When our drone is folded for the road, each arm needs something on its neighbour to hold it. Please design that catch. It turns on a vertical 4 mm pin between two lugs that are 36.2 mm apart. A stack of disc springs, 8 mm across and 1.5 mm high under load, sits below the upper lug to give friction.

Stowed, the catch points inboard along a round sleeve whose surface is 7.5 mm from the pin's axis. In use it is swung out 138° and rests on a rib. The rib's flat top is 6.5 mm from the pin's axis, on the sleeve's side, and reaches from 4.2 to 7.0 mm outboard of it. A second rib of the same height reaches from 4.8 to 7.6 mm inboard of it. The folded arm is a level 30 mm tube, 57.5 mm from the pin at the lugs' mid-height, crossing the catch up to 4° askew. The arm weighs 1.1 kg. It must go in and out by hand, outdoors, for years. Quantity: 3,000 a year.

A catch that springs, pivots and stops in one piece suits moulding, and PA6-GF30 is stiff enough to hold a 1.1 kg arm while its jaws still give.

The jaws form a 30.2 mm eye, 57.5 mm from the pin, with a 27 mm mouth. The tube has to spread them by 3 mm, and the mouth flares to about 36 mm to guide it in. The outside of the jaws is off centre, so they thicken toward the root and bend along their length instead of at one spot. The eye opens 4° toward both faces for a tube that lies askew.

The body is 11 mm thick, so stowed it clears the sleeve by 2 mm and the inner rib by 1 mm. Pockets and thin cross ribs keep the wall even. A 34.7 mm barrel fills the lugs' gap less the springs' 1.5 mm. Four webs behind it form the heel, which lies flat on the rib at 138°.

The part in CadQuery (millimetres):

```python
"""Arm clip, drawn stowed. The pin's axis is the z axis, and z = 0 is the lugs' mid-height; x points outboard, and the sleeve lies toward -y.
CLIP_PIN and CLIP_RIBS alone count from the sleeve: x from its outer end, y from its axis."""

import math
import cadquery as cq

DRAFT = 0.6
SOCKET_PLAY = 0.2
LUG_IN = 18
CLIP_PIN = (-8, 29)
CLIP_REACH, CLIP_T, CLIP_MOUTH, CLIP_OUT = 57.5, 11, 27, 138
CLIP_JAW, CLIP_TAPER = 2.4, 1.5  # a jaw's outside is off centre: it thickens toward its root, and so bends evenly
CLIP_RIBS, CLIP_RIB_T, CLIP_HEEL = (-14.2, -2.4), 2.8, 6.5  # behind the clip's barrel; the outer one is its stop
CLIP_LATTICE = [(-11.5, 14.8), (-17, 13.2), (-29, 10.2), (-34, 10.2)]  # the cross ribs' places and half heights
CLIP_SPRING_H = 1.5  # a stack of disc springs, whose force the mouldings' scatter hardly changes
TUBE_D = 30


def lean(height, draft=DRAFT):
    return abs(height) * math.tan(math.radians(draft))


def spun(points, angle):
    c, s = math.cos(math.radians(angle)), math.sin(math.radians(angle))
    return [(x * c - y * s, x * s + y * c) for x, y in points]


def flanks(half):
    """A whole outline from its half on the +y side."""
    return [*half, *[(x, -y) for x, y in half[::-1] if y]]


def oblong(x0, x1, y0, y1):
    return [(x0, y0), (x1, y0), (x1, y1), (x0, y1)]


def inset(points, by):
    """The outline with every side moved inward."""
    ring = [cq.Vector(*p) for p in points]
    turn = math.copysign(1, sum(a.cross(b).z for a, b in zip(ring, ring[1:] + ring[:1])))
    moved = []
    for a, b, c in zip(ring[-1:] + ring[:-1], ring, ring[1:] + ring[:1]):
        m, n = (cq.Vector(0, 0, turn).cross(side.normalized()) for side in (b - a, c - b))
        corner = b + (m + n) * (by / (1 + m.dot(n)))
        moved.append((corner.x, corner.y))
    return moved


def profile(points, at=0, radius=0):
    """The outline with rounded corners, on the XZ plane at a height toward -y."""
    wire = cq.Wire.makePolygon([cq.Vector(*p) for p in points], close=True)
    if radius:
        wire = wire.fillet2D(radius, wire.Vertices())
    return wire.moved(cq.Location(cq.Plane.named("XZ", (0, -at, 0))))


def prism(points, start, end, draft):
    """An outline extruded from start to end; it narrows on the way."""
    far = inset(points, lean(end - start, draft))
    return cq.Solid.makeLoft([profile(points, start), profile(far, end)], True)


def wedge(points, reach, draft=DRAFT, radius=0):
    """An outline extruded both ways from a parting line, with draft; it widens if the draft is negative."""
    step = lean(reach, draft)
    ends = [profile(inset(points, step), way * reach, radius and max(radius - step, 0.2)) for way in (-1, 1)]
    return cq.Solid.makeLoft([ends[0], profile(points, 0, radius), ends[1]], True)


def disc(x, d, end, draft):
    """A round boss along y, from the parting line to end."""
    plane = cq.Plane(origin=(x, 0, 0), xDir=(1, 0, 0), normal=(0, math.copysign(1, end), 0))
    return cq.Solid.makeCone(d / 2, d / 2 - lean(end, draft), abs(end)).moved(cq.Location(plane))


LUG_ROOT = LUG_IN - 0.22  # the lugs' inner faces part from here with draft
CLIP_SEAT = LUG_ROOT + lean(CLIP_PIN[1])  # the clip stands on the lower lug, and its spring lies under the upper one

high, outer = CLIP_SEAT - CLIP_SPRING_H, TUBE_D / 2 + CLIP_JAW
tip = -CLIP_REACH - 22
outline = flanks([(-3.5, high - 0.1), (-12, high - 0.1), (-27, 11.5), (-41.5, 11.5), (-46.5, 14.2), (-CLIP_REACH - 5, outer - 1), (tip + 1, 21), (tip, 18)])
lip = -CLIP_REACH - math.sqrt((TUBE_D + SOCKET_PLAY) ** 2 - CLIP_MOUTH ** 2) / 2
mouth = flanks([(-CLIP_REACH, 12), (lip, CLIP_MOUTH / 2), (tip - 2, 18.4)])
cells = [
    [(-6, 1), (-6, 6.5), (-22, 4.5), (-22, 1)],
    [(-6, 8.5), (-6, 13.8), (-12, 13.8), (-22, 10.2), (-22, 6.5)],
    [(-24, 1), (-24, 4.2), (-39, 2.6), (-39, 1)],
    [(-24, 6.2), (-24, 9.4), (-27, 8.7), (-40, 8.7), (-39, 4.6)],
]
# The heel's four webs lie flat on the outer rib when the clip is swung out
reach = CLIP_RIBS[1] + CLIP_RIB_T / 2 - CLIP_PIN[0]
foot, toe = spun([(1, -CLIP_HEEL), (reach, -CLIP_HEEL)], CLIP_OUT)
heel = [(-5, 4), (4.2, 2), foot, toe, (toe[0] - 1.5, toe[1])]

clip = cq.Workplane(obj=wedge(outline, CLIP_T / 2, draft=1, radius=0.8))
for side in (1, -1):
    clip = clip.union(disc(CLIP_TAPER - CLIP_REACH, 2 * outer, side * CLIP_T / 2, draft=1))
clip = clip.cut(wedge(mouth, CLIP_T / 2, draft=-1))
for side in (1, -1):
    clip = clip.cut(disc(-CLIP_REACH, TUBE_D + SOCKET_PLAY, side * CLIP_T / 2, draft=-4))  # the folded tube lies 4 degrees askew
    for cell in cells:
        for up in (1, -1):
            clip = clip.cut(prism([(x, up * z) for x, z in cell], side * CLIP_T / 2, side * 1.25, draft=2))
for x, half in CLIP_LATTICE:
    clip = clip.union(wedge(oblong(x - 0.7, x + 0.7, -half, half), CLIP_T / 2 - 0.4, draft=1))

barrel = (
    cq.Workplane("XY", origin=(0, 0, -CLIP_SEAT))
    .circle((CLIP_T - 0.6) / 2)
    .extrude(CLIP_SEAT + high)
    .intersect(wedge(oblong(-10, 10, -CLIP_SEAT, high), 12))
)
clip = clip.union(barrel)
for z in (-14.5, -7.5, 7.5, 14.5):
    web = (
        cq.Workplane("XY", origin=(0, 0, z - 1.4))
        .polyline(heel)
        .close()
        .extrude(2.8)
        .intersect(wedge(oblong(-10, 10, z - 1.4, z + 1.4), 12))
    )
    clip = clip.union(web)
clip = clip.cut(cq.Workplane("XY", origin=(0, 0, -CLIP_SEAT)).circle(4.2 / 2).extrude(CLIP_SEAT + high))

result = clip
```
